Hold a lithium-polymer pack down on the belly plate of a mobile robot.

- Pack: 34 wide, 105 long, 17 high, 119 g, on a 2 mm foam mat that lies on the plate.
- Foam pads, 14 x 20 x 3 mm, go between this part and the pack, two on top and one at each side, each squeezed by 1 mm.
- M3 screws come up through the 2 mm plate, 28 mm to each side of the pack's middle line and halfway along it. Nothing can be reached from above once the deck is on, so the threads must be here.
- The deck's underside is 50 mm above the plate.
- The car may be carried or laid down any way up.
- No hard edge may touch the pack.
- 2,000 a year.

The pack weighs 1.2 N, so stiffness hardly matters; soft contact and access do. The strap is a hat of 1.5 mm 5052 with four bends, laser-cut and anodised.

Its inside is 38 mm wide and stands 21 mm above the plate. That leaves 2 mm at each side of the pack and above it, which is a 3 mm pad squeezed by 1. The foam takes up the pack's tolerance and keeps metal off its skin. The strap is 24 mm wide along the pack, so the 20 mm pads lie fully on it.

The feet reach 33.5 mm from the middle, with rounded corners. Their 4.2 holes take clinch nuts, so the screws are driven from below and no one has to hold a nut inside the hull.

The part in CadQuery (millimetres):

```python
"""Battery strap, drawn where it sits in the car: the belly plate's top is z = 32, and the pack's middle is at x = 0, y = 110."""

import cadquery as cq

SIDES = (1, -1)


def both_sides(*points):
    return [(side * x, *rest) for x, *rest in points for side in SIDES]


SHEET = 1.5
CLINCH_HOLE = 4.2
BELLY_Z = 32
BATTERY, BATTERY_Y = (34, 105, 17), 110
MAT = (34, 104, 2)
PAD = (14, 20, 3)
PAD_SQUEEZE = 1
BATTERY_Z = BELLY_Z + MAT[2]
STRAP_WIDTH = 24
STRAP_END = 33.5
STRAP_X, STRAP_Z = BATTERY[0] / 2 + PAD[2] - PAD_SQUEEZE, BATTERY_Z + BATTERY[2] + PAD[2] - PAD_SQUEEZE
STRAP_TOP = [(STRAP_END, BELLY_Z + SHEET), (STRAP_X + SHEET, BELLY_Z + SHEET), (STRAP_X + SHEET, STRAP_Z + SHEET)]
STRAP_TOP += [(-x, z) for x, z in reversed(STRAP_TOP)]
STRAP_UNDERSIDE = [(-STRAP_END, BELLY_Z), (-STRAP_X, BELLY_Z), (-STRAP_X, STRAP_Z)]
STRAP_UNDERSIDE += [(-x, z) for x, z in reversed(STRAP_UNDERSIDE)]
STRAP_SCREWS = both_sides((28, BATTERY_Y))


def at_bend(edge):
    return abs(edge.Center().x) < STRAP_END - 0.1


def inside_bend(edge):
    return at_bend(edge) and BELLY_Z + 0.1 < edge.Center().z < STRAP_Z + 0.1


def outside_bend(edge):
    return at_bend(edge) and not BELLY_Z + 0.1 < edge.Center().z < STRAP_Z + SHEET - 0.1


strap = (
    cq.Workplane("XZ", origin=(0, BATTERY_Y, 0))
    .polyline(STRAP_TOP + STRAP_UNDERSIDE)
    .close()
    .extrude(STRAP_WIDTH / 2, both=True)
)
strap = strap.edges("|Y").filter(inside_bend).fillet(SHEET)
strap = strap.edges("|Y").filter(outside_bend).fillet(2 * SHEET)
strap = strap.edges("|Z").filter(lambda e: abs(e.Center().x) > STRAP_END - 0.1).fillet(3)
strap = (
    strap.copyWorkplane(cq.Workplane("XY", origin=(0, 0, BELLY_Z + SHEET)))
    .pushPoints(STRAP_SCREWS)
    .hole(CLINCH_HOLE)
)

result = strap
```
